- Fixed friction plate of a spring-applied holding brake; a lined disc is pressed against it
- Datum: the friction face
- Lining ring: 39 mm outside, 31 mm inside, pressed on with 136 N; friction 0.4 to 0.5 on plated steel
- The disc's boss, 29.5 mm across, reaches 1.9 mm past the datum into the plate and turns at up to 6000 rpm when the brake is open
- Held by three M2.5 cap screws with 4.5 mm heads, on a 44.2 mm circle, 120° apart, against 4.5 mm spacers on the friction side
- Room: 52 mm bore around it; 5.4 mm from the datum to the potted winding, screw heads (2.5 mm) included
- Brake dust, damp before sealing, up to 95 °C
- 30,000 a year

The torque on this face is small: 0.5 × 136 N × 17.6 mm = 1.2 N m, or about 18 N at each screw. What matters is a flat, rust-free friction face. I blank the plate from mild steel sheet, grind both faces and plate it with nickel.

It is 2.3 mm thick. With the screw heads that makes 4.8 mm, and leaves 0.6 mm to the winding. The boss ends 0.4 mm inside the plate.

The bore is 31 mm, like the lining's, so the lining is backed over its whole width and the boss has 0.75 mm of air all round. The outside is 49.6 mm, which carries the screw heads fully. That leaves 1.35 mm between the 2.7 mm holes and the rim, too little to punch cleanly, so the holes are drilled.

CAD program (FreeCAD, mm):

```python
"""Brake plate. z = 0 is the face under the screw heads; the friction face, the brief's datum, is at z = PLATE_T."""

import math

import FreeCAD as App
import Part
from FreeCAD import Vector

CLEAR = {2: 2.2, 2.5: 2.7, 3: 3.4}
BRAKE_R = 22.1
SPACER_TURN = 75
PLATE_T = 2.3
PLATE_D = 49.6
LINING_BORE = 31
PLATE_BORE = LINING_BORE

plate = Part.makeCylinder(PLATE_D / 2, PLATE_T)
cutters = [Part.makeCylinder(PLATE_BORE / 2, PLATE_T + 2, Vector(0, 0, -1))]
for i in range(3):
    a = math.radians(SPACER_TURN + i * 120)
    pos = Vector(BRAKE_R * math.cos(a), BRAKE_R * math.sin(a), -1)
    cutters.append(Part.makeCylinder(CLEAR[2.5] / 2, PLATE_T + 2, pos))
plate = plate.cut(cutters)

result = plate
Part.show(result)
```
